Please draw the top of a pallet fork's tip. The fork is a bent mild steel channel, 175 mm wide, with a 6 mm top whose upper face must run on level into yours. Its upper edges are rounded to R14 by the bending, so the top is flat over the middle 147 mm only. It ends square; take the middle of that end as the datum. You have 120 mm of length beyond it.

The truck may arrive up to 25 mm off to one side, and the tip must still find its way between the pallet's blocks without catching. A bent upright wall, 5 mm thick, will be welded below, just inside your edge. It needs a ledge of about 3 mm for its weld round the front. The wall's front is 98 mm wide, measured to sharp corners, and its bends have an outside radius of 17 mm.

When a 2,000 kg pallet is carried, about 0.75 kN rests on the first 90 mm of this piece. Expect scraping on wood and the odd blow against a block. Each truck has two forks, so 200 pieces a year.

The tip has to forgive 25 mm of sideways error. Over its 110 mm length the plate narrows from 175 to 112 mm, which gives 31.5 mm on each side. The front corners are rounded to R25, so a block slides off them and has no corner to catch. A rounder corner would cost the wall its weld: R34 would cut the ledge there to 1.5 mm, half of what the weld needs, while R25 leaves 3 mm all round the front.

The plate is 6 mm S235, the thickness of the fork's top, and is butted to it so that both faces run level. Strength does not ask for more: 0.75 kN at a 45 mm lever gives 34 N m, and the 147 × 6 of the root that meets the fork's flat top would alone see about 38 MPa. The wall welded below stiffens it further. A block strikes the plate's own front edge first, 3 mm ahead of the wall, and the plate takes the blow edgewise, where it is stiffest.

The plate's rear corners are square, but the fork's edges behind them are rounded. Left bare, that would be a step of up to 6 mm at each side, which could hook a splintered board as the truck backs out. The butt weld therefore runs on round both corners, fills the steps and is ground to a slope about 15 mm long, back along the fork's edges.

It is a flat laser-cut piece with no holes and no bends. The outline is symmetrical, so one drawing serves both forks and it can be welded either way up.

The part in CadQuery (millimetres):

```python
"""Nose plate."""

import cadquery as cq

FORK_W = 175
FORK_T = 6
NOSE_L = 110

# R25 keeps a ledge of 3 for the wall's weld; the butt weld fills the steps behind the square rear corners, and is ground to a slope
plate = (
    cq.Workplane("XY")
    .polyline([(-FORK_W / 2, 0), (FORK_W / 2, 0), (56, NOSE_L), (-56, NOSE_L)])
    .close()
    .extrude(FORK_T)
    .edges("|Z")
    .edges(">Y")
    .fillet(25)
)

result = plate
```
